Two pistons in a helium cooler run in one honed steel bore without any lubricant. These rings seal the gap.

- Bore: 50 mm. Pistons: 49.8 mm.
- Each piston has one groove, 4.15 mm wide with a 43 mm root. A 43 × 2.5 O-ring in it pushes outwards. Two rings share each groove.
- Pressure difference: up to 14 bar, either way.
- Motion: 144 double strokes a minute, 25 to 28 mm each way, for 8,000 hours.
- Temperature: room temperature, and up to 70 °C when the machine is warmed.
- The rings are changed at service and must go over the piston by hand.
- 1,600 a year.

Running dry for 8,000 hours rules out rubber on the bore. Mineral-filled PTFE slides without oil and wears slowly. The rings are turned from tube and then slit, which needs no mould at 1,600 a year.

Each ring is 50 mm outside, 47 mm inside and 2 mm wide. Two fill 4 mm of the 4.15 mm groove and stay free to move. The 47 mm inside leaves 2 mm for the O-ring's 2.5 mm cord, a 20% squeeze that keeps the ring on the bore as it wears.

A slit of 1.2 mm lets the ring open over the piston and gives it room to grow. From 20 to 70 °C its 152 mm mean circumference gains about 0.76 mm on the steel (152 × 50 K × 10⁻⁴). A slit of 0.8 mm would keep only 0.04 mm of its width, and on a ring turned 0.02 mm too large the ends would meet. The 1.2 mm slit keeps 0.44 mm, enough for a ring turned 0.14 mm too large (0.44 / π). Alone it would leak; with the slits set opposite, each ring covers the other's.

The part in build123d (millimetres):

```python
"""Piston seal."""

from build123d import *

BORE1 = 50
SEAL_W = 2
SEAL_T = 1.5
SEAL_SLIT = 1.2  # 0.44 of it is left at 70 °C
UP = (Align.CENTER, Align.CENTER, Align.MIN)


def rod(d, z0, z1, mode=Mode.ADD):
    with Locations((0, 0, z0)):
        Cylinder(d / 2, z1 - z0, align=UP, mode=mode)


def bore(d, z0, z1):
    rod(d, z0, z1, Mode.SUBTRACT)


outside = BORE1

with BuildPart() as p:
    rod(outside, 0, SEAL_W)
    bore(outside - 2 * SEAL_T, 0, SEAL_W)
    Box(SEAL_SLIT, outside, SEAL_W, align=(Align.CENTER, Align.MIN, Align.MIN), mode=Mode.SUBTRACT)

result = p.part
```
